Four M6 bolts hold a robot's plastic torso down on a steel waist plate. Round each bolt goes a spacer that keeps the plastic from being crushed or creeping loose. Measured up from the steel plate, the plastic stack ends at 70.6 mm, where a steel washer with a 6.4 mm hole and 18 mm outside lies on it. The holes through the stack are 10.3 mm wide. The bolt is tightened to 3 kN, and a push on the robot's shoulder can press a spacer with 420 N more. The place is dry and indoors; 160 spacers are needed a year.

The bolt's force should run from washer to plate through metal, so the spacer is a steel tube exactly as long as the stack, 70.6 mm. The washer then rests on steel, and its rim keeps the plastic down without squeezing it.

An outside of 10 mm drops into the 10.3 mm holes, and also locates the plastic parts sideways. A wall of 1.5 mm leaves a 7 mm bore, which gives the M6 bolt 0.5 mm all round. The ring's area is 40 mm², so 3.4 kN presses it with 85 MPa, well under the 235 MPa at which mild steel yields.

I saw it from precision tube, because its diameters then need no machining. Only the length matters. Tumbling takes off the saw's burrs, which would otherwise hold the washer up, and zinc keeps off rust.

The model, in build123d:

```python
"""Waist sleeve."""

from build123d import *

ADD = Mode.ADD
BAND_T = 10
BAND_TOP = 1075
WASHER_Z = 1135.6
SLEEVE_D = 10
SLEEVE_WALL = 1.5
SLEEVE_L = WASHER_Z - BAND_TOP + BAND_T


def turned(profile, at=Location(), mode=ADD):
    """A profile of (radius, z) revolved about the z axis of at."""
    with BuildPart(mode=Mode.PRIVATE) as round_body:
        with BuildSketch(Plane.XZ):
            Polygon(*profile, align=None)
        revolve(axis=Axis.Z)
    add(round_body.part.moved(at), mode=mode)


def rect(u0, u1, v0, v1):
    return [(u0, v0), (u1, v0), (u1, v1), (u0, v1)]


inside = SLEEVE_D - 2 * SLEEVE_WALL
outside = SLEEVE_D
height = SLEEVE_L

with BuildPart() as ring:
    turned(rect(inside / 2, outside / 2, 0, height))

result = ring.part
```
